In a lifting robot, two of these shafts run across the body. Each joins a left and a right lift arm so that both sides rise together.

Positions are from the shaft's middle, the same on both sides:
- 6206 bearing (30 x 62 x 16 mm) from 95 to 111 mm, held from outside by its housing;
- loose sleeve from 111 to 131 mm;
- lift arm with a 30 mm bore from 131 to 151 mm, driven by a key of 8 x 7 x 20 mm.

Both arms must stand at the same angle, and nothing may wander along the shaft. At worst the rods on one arm together push it sideways with 7 kN, in a plane 159 mm from the middle, and 220 N m passes along the shaft. It swings 60° to and fro at each lift. Yearly need: 2,000.

The bearing seat governs. The rod's plane lies 56 mm beyond the bearing's middle: 7 kN × 56 mm = 392 N m, or 148 MPa in a 30 mm section. With 42 MPa of torsion this makes about 165 MPa. Quenched and tempered 42CrMo4 bears that with ample room for repeated lifts.

The shaft is turned, with a 36 mm body between the bearings. The body's ends are the shoulders at 95 mm. Bearing, sleeve and arm stack up against each one, and a circlip in a 28.6 mm groove closes the stack at 151 mm.

The bearing journals are ground to 30.01 mm for a tight inner ring. The arm seats are 29.98 mm, so the arms slide on.

Both keyseats are milled 4 mm deep on the same side of the shaft, which sets the arms to one angle. They run out at the ends, so the keys slide in. Overall length is 311.2 mm.

The model, in CadQuery:

```python
"""Cross shaft."""

import cadquery as cq

ARM_Y = 131
ARM_T = 20
SHAFT_D, SHAFT_BODY_D, SHAFT_GROOVE, SHAFT_TIP, KEY_SIZE, KEY_SEAT_DEPTH = 30, 36, (28.6, 1.6), 3, (8, 7, 20), 4
BLOCK_Y = 95
BEARING_JOURNAL, ARM_SEAT_D = (30.01, 18), 29.98  # k5 under the 6206, g6 under the arm
SIDES = (-1, 1)

ARM_FACE = ARM_Y + ARM_T
SHAFT_HALF = ARM_FACE + SHAFT_GROOVE[1] + SHAFT_TIP


def turned(profile):
    """A solid of revolution about z from (radius, z) corners."""
    return cq.Workplane("XZ").polyline(profile).close().revolve(360, (0, 0), (0, 1))


seat, root, groove_end = ARM_SEAT_D / 2, SHAFT_GROOVE[0] / 2, ARM_FACE + SHAFT_GROOVE[1]
journal, journal_end = BEARING_JOURNAL[0] / 2, BLOCK_Y + BEARING_JOURNAL[1]
half = [(SHAFT_BODY_D / 2, BLOCK_Y), (journal, BLOCK_Y), (journal, journal_end), (seat, journal_end), (seat, ARM_FACE), (root, ARM_FACE), (root, groove_end),
        (seat, groove_end), (seat, SHAFT_HALF - 1), (seat - 1, SHAFT_HALF), (0, SHAFT_HALF)]
shaft = turned([(r, -z) for r, z in half[::-1]] + half)

keyseat_end = SHAFT_HALF + 10
keyseats = (
    cq.Workplane("YZ")
    .workplane(offset=SHAFT_D / 2 - KEY_SEAT_DEPTH)
    .pushPoints([(0, s * (ARM_Y + keyseat_end) / 2) for s in SIDES])
    .slot2D(keyseat_end - ARM_Y + KEY_SIZE[0], KEY_SIZE[0], 90)
    .extrude(2 * KEY_SEAT_DEPTH)
)

result = shaft.cut(keyseats)
```
